In a folding chair's leg frame, this piece joins the front and rear legs near the floor and keeps them parallel. The legs are upright 18 mm round tubes there, with centres 426 mm apart, and the piece runs level between them. When the sitter leans back it has to resist an estimated 45 Nm of bending at each end. The finished frame is chrome-plated as a whole, so no plating liquid may stay trapped inside. Yearly need: 3,000.

A plain tube does this job: E355 steel, 18 × 2 mm, with a section modulus of 363 mm³. At 45 Nm it sees 45,000 / 363 = 124 MPa, about a third of yield.

It is sawn to 416 mm and notched at both ends with a 9 mm radius cutter, so it fits closely round the legs for welding. The notches are 4 mm deep. Full-depth notches would end in thin points that burn away under the torch; these stop short and leave blunt ears.

Welding closes both ends. Two 3 mm holes on the underside, each 30 mm from a leg's centre, let hot gas out during welding and drain the tube after plating.

The part in CadQuery (millimetres):

```python
"""Long stretcher. Along x, notched for upright legs at -leg_x and leg_x."""

import cadquery as cq

TUBE_D = 18
TUBE_R = TUBE_D / 2
THICK_WALL = 2  # the tube's wall
NOTCH_DEPTH = 4
VENT_D, VENT_INSET = 3, 30  # drains in the underside, for welding and plating
OUTER_X = 213


def stretcher_ends(leg_x):
    return -leg_x + TUBE_R - NOTCH_DEPTH, leg_x - TUBE_R + NOTCH_DEPTH


leg_x = OUTER_X
vent_x = leg_x - VENT_INSET

start, end = stretcher_ends(leg_x)
notches = (
    cq.Workplane("XY")
    .pushPoints([(-leg_x, 0), (leg_x, 0)])
    .circle(TUBE_R)
    .extrude(TUBE_D, both=True)
)
vents = (
    cq.Workplane("XY")
    .pushPoints([(-vent_x, 0), (vent_x, 0)])
    .circle(VENT_D / 2)
    .extrude(-TUBE_D)
)
stretcher = (
    cq.Workplane("YZ")
    .workplane(offset=start)
    .circle(TUBE_R)
    .circle(TUBE_R - THICK_WALL)
    .extrude(end - start)
    .cut(notches)
    .cut(vents)
)

result = stretcher
```
